Six abrasive shoes on a stone polisher's head each rock about a radial shaft, 10° either way and 115 times a minute, in grease. Measured outward from the head's axis, the shaft runs in a bronze bush of 40 mm bore from 119 to 159 mm and one of 70 mm from 167 to 197, with a 70 mm lip seal up to 205; an M16 rocker pin enters from above at 104, through a thrust collar of 40 mm bore that covers 90 to 118, and the shoe's arm is bolted on at 207 with four M8 screws on a 38 mm square. One shoe may take 4 kN upward at 164 mm, the rocking torque reaches 60 N m, spinning pulls outward with about 4 kN, and 360 shafts are needed a year.

At the arm's joint, 4 kN at 43 mm gives 172 N m, which pulls on each of two M8 screws with 172 / (2 x 0.038) = 2.3 kN. The four threads span 62 mm over their corners, so they fit in the 70 mm journal's end.

The shaft is turned from 42CrMo4, which is harder than mild steel against bronze, and is 117 mm long. Its journals are ground to 39.95 and 69.95 mm, for 0.05 mm of play. The large journal starts at 167.3 with a 1 mm chamfer, so it fills all but 1.3 mm of the outer bush, and it also serves as the seal's track.

The M16 thread is 24 mm deep and its drill stops at 30, which leaves 10 mm of the 40 mm shaft. The pin locks shaft and collar together against the outward pull: 4 kN on its 144 mm² core is 28 MPa. The M8 threads are blind, so grease can't escape.

The model, in build123d:

```python
"""Shoe shaft."""

import functools
from build123d import *

Y = Vector(0, 1, 0)
Z = Vector(0, 0, 1)
BOTH = (-1, 1)
PLAY = 0.05
LEAD_IN = 1
COARSE = {3: 0.5, 4: 0.7, 5: 0.8, 6: 1, 8: 1.25, 10: 1.5, 12: 1.75, 16: 2, 20: 2.5}
BOSS_R = 205
ARM_R = 207
ARM_BOLTS = 38
INNER_BUSH, OUTER_BUSH, SHOE_SEAL = (40, 44, 40), (70, 75, 30), (70, 80, 8)
OUTER_BUSH_R = BOSS_R - SHOE_SEAL[2] - OUTER_BUSH[2]
ROCKER_R = 104
ROCKER_HUB = (56, 28)
ROCKER_THREAD = 16


def piece(build):
    """Builds a piece once. Its holes, threads, key seats, stock section and turned profile stay with it as .features."""
    @functools.cache
    @functools.wraps(build)
    def built(*sizes):
        piece.features = {"holes": [], "threads": [], "keys": []}
        part = build(*sizes)
        part.features = piece.features
        return part
    return built


def square(pitch):
    return [(a * pitch / 2, b * pitch / 2) for a in BOTH for b in BOTH]


def on(z, spots):
    return [(x, y, z) for x, y in spots]


def shape(points, plane=Plane.XY):
    with BuildSketch(plane) as sketch:
        turn = sum(a[0] * b[1] - a[1] * b[0] for a, b in zip(points, [*points[1:], points[0]]))
        Polygon(*(points if turn > 0 else points[::-1]), align=None)
    return sketch.sketch


def steps(start, *lands, lead=LEAD_IN):
    """(diameter, z) corners of lands (diameter, up to z) from start on, with a lead-in at both ends; negative in a bore."""
    corners, z = [], start
    for d, end in lands:
        corners += [(d, z), (d, end)]
        z = end
    if not lead:
        return corners
    first, last, c = corners[0][0], corners[-1][0], abs(lead)
    return [(first - 2 * lead, start), (first, start + c), *corners[1:-1], (last, z - c), (last - 2 * lead, z)]


def turned(outside, inside=None, base=0):
    """Revolves rising (diameter, z) corners about z; the level base becomes the piece's z = 0."""
    inside = inside or [(0, outside[0][1]), (0, outside[-1][1])]
    outside, inside = [[(d, z - base) for d, z in side] for side in (outside, inside)]
    piece.features.update(outside=outside, inside=inside)
    revolve(shape([(d / 2, z) for d, z in outside + inside[::-1]], Plane.XZ), Axis.Z)


def pins(d, points, along, depth):
    return [Solid.make_cylinder(d / 2, depth, Plane(origin=p, z_dir=along)) for p in points]


def thread(d, pitch, start, along, length, male=False):
    piece.features["threads"].append({"male": male, "d": d, "pitch": pitch, "from": list(start), "to": list(Vector(start) + along * length)})


def tap(m, points, depth, along=-Z, blind=False, pitch=None, passage=None):
    """Tapped holes; a blind one is drilled three pitches deeper, or on to the depth passage."""
    pitch = pitch or COARSE[m]
    core = round(m - pitch + 0.01, 1)
    add(pins(m, points, along, depth), mode=Mode.SUBTRACT)
    if blind:
        add(pins(core, points, along, passage or depth + 3 * pitch), mode=Mode.SUBTRACT)
    for p in points:
        thread(m, pitch, p, along, depth)
        piece.features["holes"].append(dict(at=tuple(p), along=tuple(along), d=core, depth=depth, tap=m, pitch=pitch, passage=passage, blind=blind))


SHOE_JOURNALS = (INNER_BUSH[0] - PLAY, OUTER_BUSH[0] - PLAY)


@piece
def make_shoe_shaft():
    """Its origin lies under the rocker pin."""
    (inner, outer), shoulder = SHOE_JOURNALS, OUTER_BUSH_R + 0.3
    with BuildPart() as shaft:
        turned([*steps(ROCKER_R - ROCKER_HUB[1] / 2, (inner, shoulder))[:2], (inner, shoulder), *steps(shoulder, (outer, ARM_R))], base=ROCKER_R)
        tap(8, on(ARM_R - ROCKER_R, square(ARM_BOLTS)), 14, blind=True)
        tap(ROCKER_THREAD, [(0, inner / 2, 0)], 24, -Y, blind=True)
    return shaft.part


result = make_shoe_shaft()
```
